Two short gear shafts in a robot's wrist each run in a pair of ball bearings. A sleeve holds the pair and lets it be shimmed as a unit to set the mitre gears. Datum: the mitre gear's apex, z outward.

- Bearings 6003 (17×35×10) at z 38 to 48 and z 72 to 82.
- Housing bore Ø50 from z 37.5, with a 0.5 mm shim on its floor. One housing ends at z 60, the other at z 83.
- A dog-point screw, point Ø4, comes in from the side at z 53.
- In the shorter housing grease must not pass the seat. There the sleeve also carries a 50×65×6 lip seal, fitted from outside once the sleeve is in, and a 6910 bearing (50×72×12) at z 71 to 83, loaded with about 5 kN.
- At the shorter housing a gear hub of Ø34 turns from z 86 on, at the longer one a gear of Ø100.
- Two per robot: 3,000 a year.

Both housings have the same bore, so one sleeve serves both if it is a plain Ø50 cylinder outside, from z 38 to 85. It is ground to Ø49.98, so that it slides in onto its shim and the 6910's inner ring slides over it. It is turned from C45.

Inside, two Ø35 seats take the bearings, with a Ø30 shoulder between them that touches the outer rings only. Where the sleeve stands out of the short housing, 5 kN at 17 mm from the face make less than 10 MPa.

A groove at z 53, down to Ø45 and 4.6 wide, takes the screw's point, with 0.3 mm to spare each way for the shim's thickness. Beside it, at z 57.3, a groove of Ø47.7 takes a 1.5 mm O-ring with 23% squeeze; in the long housing it stays empty. The outer end has a cone, 1.8 mm a side over 3.5, that leads the lip seal on.

CAD program (CadQuery, mm):

```python
"""Cross sleeve."""

import cadquery as cq

TIGHT = 0.02  # off the outside diameter, so that the sleeve slides
SEATS = {17: 17.01, 30: 30.01, 45: 45.01, 35: 34.995, 55: 54.995, 62: 61.99, 72: 71.99, 75: 74.995}  # journals m5 and k5, then bores K7

START, END = 38, 85
EDGE = 0.5
LEAD_DEPTH, LEAD_LENGTH = 1.8, 3.5  # the cone that leads a seal's lip on: depth a side, length

SLEEVE_BORE, SLEEVE_GROOVE = 50, (45, 53)
SLEEVE_RING_Z = 57.3

# grooves (diameter, from, to)
GROOVES = [
    (SLEEVE_GROOVE[0], SLEEVE_GROOVE[1] - 2.3, SLEEVE_GROOVE[1] + 2.3),
    (47.7, SLEEVE_RING_Z - 1, SLEEVE_RING_Z + 1),
]

outer = (SLEEVE_BORE - TIGHT) / 2
seat = SEATS[35] / 2
waist = 30 / 2

# Outside, with its edges chamfered
sleeve = (
    cq.Workplane("XZ")
    .polyline([
        (0, START),
        (outer - EDGE, START),
        (outer, START + EDGE),
        (outer, END - LEAD_LENGTH),
        (outer - LEAD_DEPTH, END),
        (0, END),
    ])
    .close()
    .revolve(360, (0, 0, 0), (0, 1, 0))
)

# Bore with a seat at each end
bore = (
    cq.Workplane("XZ")
    .polyline([
        (0, START),
        (seat + EDGE, START),
        (seat, START + EDGE),
        (seat, 48),
        (waist + EDGE, 48),
        (waist, 48 + EDGE),
        (waist, 72 - EDGE),
        (waist + EDGE, 72),
        (seat, 72),
        (seat, END - EDGE),
        (seat + EDGE, END),
        (0, END),
    ])
    .close()
    .revolve(360, (0, 0, 0), (0, 1, 0))
)
sleeve = sleeve.cut(bore)

# Grooves around the outside
for d, z0, z1 in GROOVES:
    ring = cq.Workplane("XY", origin=(0, 0, z0)).circle(d / 2 + 3).circle(d / 2).extrude(z1 - z0)
    sleeve = sleeve.cut(ring)

result = sleeve
```
